The rear deck of a subsea crawler needs a surface to carry about 40 kg of instruments and oil compensators. Positions are in mm from the vehicle's middle: x rearward, y to the right.

- Under it: aluminium rails 60 wide at y ±300, from x 1175 to 2350, and cross members 60 wide at x 1205, 1660 and 2200.
- M8 fixings, bolted from below or above:
  - sensor stand: x 1835 and 2125, y -134 and 214
  - camera: x 2060 and 2130, y -255
  - compensators: (1265, -200), (1425, -200), and x 1255 and 1365 with y 75 and 190
  - junction boxes: x 1860, 1940, 2040 and 2120, y 0
  - pinger (2310, -200); altimeter (2270, 150)
- Cable bundles up to 40 mm pass at (1540, ±200) and (2290, 40).
- A bolt head at (1660, 0), on the cross member, must be reached with a socket.
- Salt water. Two a year.

The load is light and the holes are many, so this is a flat sheet cut by laser in one pass: 5 mm 6061, the same alloy as the frame it is welded to.

The main area is 1,050 × 640 mm, from x 1185 to 2235. Its front and side edges stop 10 mm inside the frame's outer faces, which leaves a ledge for the fillet weld. Behind the last cross member a tongue 490 mm wide runs on to x 2345 and carries the pinger and the altimeter. It overhangs by 115 mm, which 5 mm sheet bears easily under two small units.

Eighteen 9 mm holes take the M8 fixings. Four 50 mm holes serve the three cable bundles, with room for a rubber grommet, and the socket over the frame's bolt. One size for all four keeps the pattern simple. Outer corners have a 10 mm radius so that they don't catch hands or cables. The deck is anodised once welded.

CAD program (OpenSCAD, mm):

```openscad
/* Deck plate, drawn standing on edge: x is the brief's x, z is the brief's y, and +y points down. y = 0 is the middle of the sheet. */

$fn = 96;

CLEAR_8 = 9;

DECK_GROMMET = [50, 5];
DECK_BOX = [40, 60, 3];  // a box (w, h, wall)
DECK_BOLT_X = 1660;
JUNCTION_BOLTS = [-40, 40];
VALVE_JUNCTION_X = 1900;
DECK_JUNCTION_X = 2080;
DECK_Y = 300;
DECK_T = DECK_GROMMET[1];
DECK_PLATE_X = [1185, 2235, 2345];
COMPENSATORS = [[1265, -200], [1425, -200]];
DECK_WAYS = [[1540, -200], [2290, 40], [1540, 200]];
DRIVE_COMPENSATORS = [for (x = [1255, 1365], y = [75, 190]) [x, y]];
STAND_X = 2035;
STAND_Y = 40;
STAND = [480, 300, 175];
STAND_BOLTS = [for (x = [-200, 90], y = [-STAND[1] / 2 - 24, STAND[1] / 2 + 24]) [x, y]];
PINGER_AT = [2310, -200];
CAMERA_Y = -255;
CAMERA_RINGS = [2060, 2130];
ALTIMETER_AT = [2270, 150];

half = DECK_Y + DECK_BOX[1] / 2 - 10;
tongue = DECK_Y - 55;

module rounds(places, d) {
    for (p = places)
        translate(p) circle(d = d);
}

module rectangle(x0, x1, z0, z1, r) {
    translate([x0 + r, z0 + r])
        offset(r = r)
            square([x1 - x0 - 2 * r, z1 - z0 - 2 * r]);
}

rotate([90, 0, 0])
    linear_extrude(DECK_T, center = true)
        difference() {
            union() {
                rectangle(DECK_PLATE_X[0], DECK_PLATE_X[1], -half, half, 10);
                rectangle(DECK_PLATE_X[0], DECK_PLATE_X[2], -tongue, tongue, 10);
            }
            rounds([for (b = STAND_BOLTS) [STAND_X, STAND_Y] + b], CLEAR_8);
            rounds([for (x = CAMERA_RINGS) [x, CAMERA_Y]], CLEAR_8);
            rounds(concat(COMPENSATORS, DRIVE_COMPENSATORS, [PINGER_AT, ALTIMETER_AT]), CLEAR_8);
            rounds([for (x = [VALVE_JUNCTION_X, DECK_JUNCTION_X], b = JUNCTION_BOLTS) [x + b, 0]], CLEAR_8);
            rounds(concat([[DECK_BOLT_X, 0]], DECK_WAYS), DECK_GROMMET[0]);
        }
```
